Most of the bus servos in an android head are screwed behind a 2 mm wall, and their output horns end flush with its outer face. A crank or cord drum bolted straight to the horn would rub on the wall. Design what goes between.

- Horn: 20.5 mm across, in a 21.2 mm hole in the wall. A centring pilot of 8 mm stands 2 mm proud of it.
- Four M2 threads on a 16 mm circle, at 45° to the axes.
- Crank or drum: 3 mm thick at its seat, with an 8.2 mm centre hole that must still find the pilot.
- The M2 × 6 screws may enter the horn by 2 mm at most.
- The crank must clear the wall by 0.5 mm or more.
- Torque: up to 1.2 N·m, both ways.
- 210 a year.

The screws settle the thickness: 6 mm less 3 mm of crank and 2 mm in the horn leaves 1 mm. That lifts the crank 1 mm off the wall, and the pilot, 2 mm high, still reaches 1 mm into the crank and centres it.

The rest is a flat ring. Its 8.2 mm bore slips over the pilot, and four 2.2 mm holes pass the screws. At 20.4 mm across it supports the crank over the horn's whole face and is smaller than the hole in the wall. At 1.2 N·m each screw's share is 1.2 / (4 × 0.008) = 38 N, carried mostly by friction between clamped faces.

That is the reason for metal: a plastic ring would creep under the screws and loosen the joint. Stainless 304 sheet of 1 mm is laser-cut, the holes are drilled, and tumbling removes the burrs that would tilt the crank.

CAD program (build123d, mm):

```python
"""Horn spacer. Lifts a crank clear of the wall that its servo is screwed to."""

import math
from build123d import *

HORN_CIRCLE, HORN_PILOT, SPACER = 16, 8, 1  # M2 screws may enter the horn by 2
X, Y, Z = Vector(1, 0, 0), Vector(0, 1, 0), Vector(0, 0, 1)
CUT = Mode.SUBTRACT


def sind(angle):
    return math.sin(math.radians(angle))


def cosd(angle):
    return math.cos(math.radians(angle))


def ring_of(circle, angles):
    return [(circle / 2 * cosd(a), circle / 2 * sind(a)) for a in angles]


DIAGONALS = (45, 135, 225, 315)
HORN_HOLES = ring_of(HORN_CIRCLE, DIAGONALS)


def disc(u, v, d):
    return Face(Wire.make_circle(d / 2, Plane((u, v, 0))))


def prism(face, axis, start, end, mode=Mode.ADD):
    """Extrudes a sketch along x (drawn in y, z), y (in x, z) or z (in x, y)."""
    plane, way = {"x": (Plane.YZ, X), "y": (Plane.XZ, Y), "z": (Plane.XY, Z)}[axis]
    return extrude(Pos(way * start) * (plane * face), end - start, dir=way, mode=mode)


def bosses(points, d, axis, start, end, mode=Mode.ADD):
    for point in points:
        prism(disc(*point, d), axis, start, end, mode)


def holes(points, d, axis, start, end):
    bosses(points, d, axis, start, end, CUT)


with BuildPart() as part:
    bosses([(0, 0)], 20.4, "z", 0, SPACER)
    holes([(0, 0)], HORN_PILOT + 0.2, "z", 0, SPACER)
    holes(HORN_HOLES, 2.2, "z", 0, SPACER)

result = part.part
```
